In a blank magazine an upright plate pushes the stack forward, and this part braces it from behind. The plate is 232 mm high and stands at the front of a flat base that runs 99 mm back from it; plate and base are stainless, 6 mm thick and square to each other. An air cylinder under the base drives them with 440 N, and in the worst case the stack pushes back at the plate's top edge. Two of these share the load, each 100 mm from the middle, where nothing else stands on the base. That makes 50 a year.

Without a brace, the 6 mm plate would have to carry the whole push in bending at its bottom weld. A flat gusset, laser-cut from 4 mm stainless 304 and welded along both legs, takes that over.

It is 226 mm high, so it supports the plate to within 6 mm of its top edge, and 80 mm long at the foot, which stays on the base.

The outline follows the bending moment. It keeps its full 80 mm up to a height of 80 mm, then tapers to 12 mm at the top. Each gusset takes 220 N. At the foot that gives 220 x 232 / (4 x 80² / 6) = 12 MPa, and along the taper it stays below about 20 MPa even without help from the plate.

The two free corners are rounded for the hands that load blanks.

CAD program (CadQuery, mm):

```python
"""Backing gusset."""

import cadquery as cq

result = (
    cq.Workplane("XZ", origin=(0, 2, 0))
    .polyline([(0, 0), (80, 0), (80, 80), (12, 226), (0, 226)])
    .close()
    .extrude(4)
    .edges(cq.selectors.NearestToPointSelector((80, 0, 80)))
    .fillet(10)
    .edges(cq.selectors.NearestToPointSelector((12, 0, 226)))
    .fillet(6)
)
```
